The front of a robot vacuum rests on one small swivelling wheel, and this is its roller. It turns freely on a fixed steel pin of 3 mm diameter whose axis runs 13.5 mm above the floor, between fork cheeks 22.8 mm apart, and the fork leaves 14.3 mm of radius round the pin. It carries about 13 N on tiles, wood and carpet, takes knocks of up to 120 N at sills, swivels under load at every turn, and gets no oil; 300,000 are needed a year.

With no oil and a steel pin, acetal is the natural choice: it slides dry and bears the knocks. The pin's height sets the diameter at 27 mm, and a length of 22 mm leaves 0.4 mm at each cheek.

The outside is a barrel that falls to 22.5 mm at its ends. On a hard floor it touches only near its middle, so it scrubs little when it swivels; in carpet the full length helps to carry.

A solid roller would sink and cool slowly, so it is cored from both ends down to a 2.4 mm web. The wall is still 4.1 mm thick under the crown, and where the web runs into it the section measures 4.9 mm across; that spot sets the cooling time.

The bore is 3.15 mm at the middle and opens toward both ends with its draft. The pin thus bears under the web, where the load comes down. The mould parts at the crown, and both halves draw straight.

The model, in CadQuery:

```python
"""Caster roller. Its axis is z, and the origin lies at the middle of its length."""

import math
import cadquery as cq

DRAFT = 0.6
BLEND = 1
CASTER_D = 27
CASTER_W = 22


def turned(*profile):
    """A solid of revolution about z through points (r, z)."""
    return cq.Workplane("XZ").polyline(profile).close().revolve(360, (0, 0, 0), (0, 1, 0))


def barrel(d, end_d, length):
    return (
        cq.Workplane("XZ")
        .moveTo(0, -length / 2)
        .lineTo(end_d / 2, -length / 2)
        .threePointArc((d / 2, 0), (end_d / 2, length / 2))
        .lineTo(0, length / 2)
        .close()
        .revolve(360, (0, 0, 0), (0, 1, 0))
    )


pocket = (
    turned((3.3, CASTER_W / 2), (CASTER_D / 2 - 3.9, CASTER_W / 2), (CASTER_D / 2 - 4.1, 1.2), (3.5, 1.2))
    .faces("<Z")
    .edges()
    .fillet(BLEND)
)
bore = turned(
    (0, 0),
    (3.15 / 2, 0),
    (3.15 / 2 + CASTER_W * math.tan(math.radians(DRAFT)), CASTER_W),
    (0, CASTER_W),
)

roller = barrel(CASTER_D, CASTER_D - 4.5, CASTER_W)
for tool in (pocket, bore):
    roller = roller.cut(tool).cut(tool.mirror("XY"))

result = roller
```
